A spray tank's screw cap needs a seal between its roof and the lip of the filler neck, tight against sloshing farm chemicals yet closed by hand torque alone. On the neck's axis, the lip is flat from 110 to 130.6 mm diameter; the cap holds the seal in a recess 141.4 mm across, reached through a 138.6 mm bore, and when shut leaves 2.8 mm between roof and lip. A breather valve in the middle of the roof must stay free, and 400 seals a year are required.

Hand torque has to close a ring more than 130 mm across, so the seal must be soft. Solid rubber would take far more force for the same squeeze. I choose closed-cell foam, which doesn't soak up liquid.

It is 4 mm thick when free. The 2.8 mm gap then squeezes it by 30 %, enough to follow an uneven lip.

The outside is 142.2 mm, 0.8 more than the recess, so the ring holds itself in without glue, and it is soft enough to fold through the 138.6 mm bore. The inside is 116 mm. That leaves 7.3 mm of contact on the lip's flat, keeps the seal's edge 3 mm back from the neck's bore, and leaves the breather open.

A flat ring can be cut by laser straight from sheet, with no tool to pay for.

The part in CadQuery (millimetres):

```python
"""Cap seal. Closed-cell sponge, which a hand's torque squeezes by 30 %."""

import cadquery as cq

FOAM_SQUEEZE = 0.7
CAP_SEAL_T = 2.8
CAP_SEAL_ROOM = 141.4

CAP_SEAL = (116, CAP_SEAL_ROOM + 0.8)
bore, d = CAP_SEAL
thickness = CAP_SEAL_T / FOAM_SQUEEZE

result = cq.Workplane("XY").circle(d / 2).circle(bore / 2).extrude(thickness)
```
